A toothed belt, 5 mm round-tooth pitch and 9 mm wide, drives the hollow input of a robot's forearm reducer, and this part takes the belt: it turns once for 1.6 turns of a 30-tooth motor pulley, at up to 3,100 rpm and 2.8 N m. All distances run from the input's end face toward the belt: the belt's middle lies at 20.5 mm, a housing wall with an 80 mm hole ends at 12.5 mm, and a cover begins at 33 mm. The input is 68 mm outside and 55 mm inside, with four M3 threads on a 61.5 mm circle; a 54 mm pipe passes through at another speed, and the motor pulley already guides the belt on the cover's side. 300 a year.

A ratio of 1.6 on 30 teeth means 48 teeth, 75.25 mm across the tips.

The belt runs outside the housing wall and the reducer sits behind it, so the pulley needs a long hub. At 74 mm the hub clears the 80 mm hole by 3 mm. A recess 68 mm across and 3 mm deep slips over the input and centres the pulley.

Four M3 screws go through the full length. At a radius of 30.75 mm they share 2.8 / 0.03075 = 91 N, which friction under them carries easily.

The 55.5 mm bore leaves 0.75 mm round the pipe. One flange, 80 mm across, stands on the reducer's side; the motor pulley guards the other, so the belt slips on from the cover.

It is turned from 6061-T6, then grooved and drilled, and left bare.

The part in CadQuery (millimetres):

```python
"""Pulley on the input of the forearm reducer (J4). z = 0 is its face toward the cover and +z runs to the reducer; the input's end face lies at z = 25.75."""

import math
import cadquery as cq

LEAD = 0.5  # lead-in chamfer of bores, spigots and shaft ends
CLEARANCE = {3: 3.4, 4: 4.5, 5: 5.5, 6: 6.6, 8: 9, 10: 11, 16: 18}

# the forearm reducer, of the flat, large-bore kind
WAVE_32_BORE, WAVE_32_INPUT, WAVE_32_INPUT_Z = 55, 68, -33.5
BELT_PITCH = 5
BELT_LAND = 0.57
GROOVE_D, GROOVE_DEPTH = 3.2, 2.2
J4_TEETH = 48


def pitch_r(teeth):
    return teeth * BELT_PITCH / (2 * math.pi)


J4_SEAT_X = 100
PULLEY_W, PULLEY_FLANGE = 10.5, 1
J4_BELT_X = 46


def pulley_od(teeth):
    return round(2 * (pitch_r(teeth) - BELT_LAND), 2)


J4_HUB_L = J4_SEAT_X + WAVE_32_INPUT_Z - J4_BELT_X + PULLEY_W / 2
SPIGOT = 3  # depth of the recess that takes the reducer's input

od = pulley_od(J4_TEETH)

pulley = (
    cq.Workplane("XY")
    .circle(od / 2)
    .extrude(PULLEY_W)
    .faces("<Z")
    .edges()
    .chamfer(LEAD)
    .faces(">Z")
    .workplane()
    .circle(round(od + 5) / 2)
    .extrude(PULLEY_FLANGE)
    .faces(">Z")
    .workplane()
    .circle((WAVE_32_INPUT + 6) / 2)
    .extrude(J4_HUB_L + SPIGOT - PULLEY_W - PULLEY_FLANGE)
    .faces(">Z")
    .workplane()
    .cboreHole(WAVE_32_BORE + 0.5, WAVE_32_INPUT, SPIGOT)
)

# both ends of the bore, then the rim of the hub
pulley = (
    pulley.edges(cq.selectors.RadiusNthSelector(0))
    .chamfer(LEAD)
    .faces(">Z")
    .edges()
    .chamfer(LEAD)
)

grooves = (
    cq.Workplane("XY")
    .polarArray(od / 2, 0, 360, J4_TEETH)
    .slot2D(2 * GROOVE_DEPTH, GROOVE_D)
    .extrude(PULLEY_W)
)

bolt_holes = (
    cq.Workplane("XY")
    .polarArray(61.5 / 2, 45, 360, 4)
    .circle(CLEARANCE[3] / 2)
    .extrude(J4_HUB_L)
)

result = pulley.cut(grooves).cut(bolt_holes)
```
